On a tailless drone the fixed rear edge between the motor housing and the right elevon needs a thin, stiff cover that also gives a little nose-up trim. Measured from the centre line and the nose, the housing's side is at 27 mm and the elevon begins at 207 mm; the foam beneath ends at station 521 near the housing but at 505 from 85 mm outward, while the wing's rear edge should lie at about 522, and toward the housing the foam's top climbs some 22 mm into a fairing. It is bonded to the foam, sees up to 980 Pa in a dive and gets gripped by hands; yearly need, 300.

The foam can't end in a thin edge that survives handling, so a sheet has to form that edge. I use 0.8 mm polycarbonate, formed to the wing's upper surface and trimmed. One sheet can then follow the flat outer part and climb the fairing.

It covers 29 to 204 mm from the centre line, which leaves 2 mm to the housing and 3 mm to the elevon. It starts at station 466, so the glue has about 40 mm of foam. Outboard it overhangs the foam by 17 mm. At 980 Pa that strip bends to 0.14 N mm per mm of width, or about 1.3 N/mm², and sags 0.1 mm.

For trim, the part beyond 130 mm turns up from station 478 and stands 5 mm high at the rear edge. A blend from 112 mm avoids a sharp step. The turn-up leaves almost 2 mm under the sheet at the foam's end, which the glue must fill. The two front corners by the fairing have 25 mm radii.

The part in FreeCAD (millimetres):

```python
"""Right trailing panel."""

import math
import FreeCAD as App
import Part
from FreeCAD import Vector

SECTIONS = [
    (0, 0, 55, 523, 78, 120, 176, 73, 164, 150, 159, 184, 132),
    (40, 6, 55, 523, 78, 108, 165, 72, 142, 138, 168, 161, 108),
    (75, 26, 55, 523, 78, 80, 136, 76, 98, 107, 168, 110, 76),
    (105, 67, 55, 524, 78, 72, 104, 74, 70, 73, 112, 62, 54),
    (135, 123, 56, 525, 78, 66, 84, 62, 54, 55, 55, 46, 34),
    (165, 163, 57, 527, 79, 58, 73, 52, 40, 47, 39, 39, 18),
    (200, 198, 58, 529, 80, 51, 65, 45, 28, 43, 31, 37, 4),
    (497, 479, 69, 625, 86, 24, 28, 25, 20, 22, 18, 4, -4),
]
CHORD_END = 1  # thickness there
PYLON_FROM, PYLON_TO, PYLON_RISE, PYLON_HALF = 385, 520, 33, 42
SKY = 150
PANEL_OUTLINE, PANEL_T = [(29, 522), (29, 496), (56, 466), (204, 466), (204, 522)], 0.8
REFLEX_X, REFLEX_FROM, REFLEX_RISE = (112, 130), 478, 5  # outboard of this step the panel turns up toward its trailing edge


def wing_row(x):
    """The section's sizes at x, on curves through the rows that never overshoot."""
    x, xs = abs(x), [r[0] for r in SECTIONS]
    rates = [[(v - u) / (b[0] - a[0]) for u, v in zip(a, b)] for a, b in zip(SECTIONS, SECTIONS[1:])]
    slopes = [[0] * len(rates[0]), *([2 * p * q / (p + q) if p * q > 0 else 0 for p, q in zip(a, b)] for a, b in zip(rates, rates[1:-1])), rates[-1], rates[-1]]
    k = min(sum(v <= x for v in xs), len(xs) - 1) - 1
    h = xs[k + 1] - xs[k]
    t = (x - xs[k]) / h
    return [(1 + 2 * t) * (1 - t) ** 2 * a + t * (1 - t) ** 2 * h * p + t * t * (3 - 2 * t) * b + t * t * (t - 1) * h * q
            for a, b, p, q in zip(SECTIONS[k], SECTIONS[k + 1], slopes[k], slopes[k + 1])][1:]


def skin_z(x, station):
    """Height of the upper skin, with the pylon that fairs the drive in."""
    front, nose_z, rear, tail_z, *fullness = wing_row(x)
    u = max((station - front) / (rear - front), 0)
    full = sum(a * math.comb(3, i) * u ** i * (1 - u) ** (3 - i) for i, a in enumerate(fullness[:4]))
    t = min(max((station - PYLON_FROM) / (PYLON_TO - PYLON_FROM), 0), 1)
    fairing = PYLON_RISE * t * t * (3 - 2 * t) * math.exp(-abs(x / PYLON_HALF) ** 2.5)
    return nose_z + (tail_z - nose_z) * u + math.sqrt(u) * (1 - u) * full + u * CHORD_END / 2 + fairing


def skin_off(x, station, out):
    """Height of a surface that runs `out` off the skin."""
    slopes = [(skin_z(x + a, station + b) - skin_z(x - a, station - b)) / 0.2 for a, b in ((0.1, 0), (0, 0.1))]
    return skin_z(x, station) + out * math.hypot(1, *slopes)


def spline(points):
    curve = Part.BSplineCurve()
    curve.interpolate(Points=points, Parameters=[float(k) for k in range(len(points))])
    return curve.toShape()


def closed(a, b):
    """Two curves side by side, closed by two lines."""
    return Part.Wire([
        spline(a),
        Part.LineSegment(a[-1], b[-1]).toShape(),
        spline(b),
        Part.LineSegment(b[0], a[0]).toShape(),
    ])


def patch(x0, x1, front, rear, inner, outer):
    """A layer between two surfaces off the skin."""
    across, sections = max(round((x1 - x0) / 6), 4), []
    stations = [front + (rear - front) * k / 16 for k in range(17)]
    for x in (x0 + (x1 - x0) * k / across for k in range(across + 1)):
        low, high = [[at(x, s, skin_off(x, s, out) + reflex(x, s)) for s in stations] for out in (inner, outer)]
        sections.append(closed(low, high))
    return Part.makeLoft(sections, True, False, False, 8)


def reflex(x, station):
    """How far the trailing panel stands above the skin."""
    t = min(max((x - REFLEX_X[0]) / (REFLEX_X[1] - REFLEX_X[0]), 0), 1)
    return REFLEX_RISE * t * t * (3 - 2 * t) * (max(station - REFLEX_FROM, 0) / (PANEL_OUTLINE[0][1] - REFLEX_FROM)) ** 2


def at(x, station, z):
    return Vector(x, -station, z)


def panel_prism():
    points = [at(x, station, 0) for x, station in PANEL_OUTLINE]
    prism = Part.Face(Part.makePolygon(points + points[:1])).extrude(Vector(0, 0, SKY))
    middles = [at(x, station, SKY / 2) for x, station in PANEL_OUTLINE[1:3]]
    corners = [e for e in prism.Edges if any((e.CenterOfMass - m).Length < 0.01 for m in middles)]
    return prism.makeFillet(25, corners)


def make_right_trailing_panel():
    """The fixed panel inboard of the elevon, which runs up the pylon."""
    return patch(22, 211, 460, 526, 0, PANEL_T).common(panel_prism())


result = make_right_trailing_panel()
Part.show(result)
```
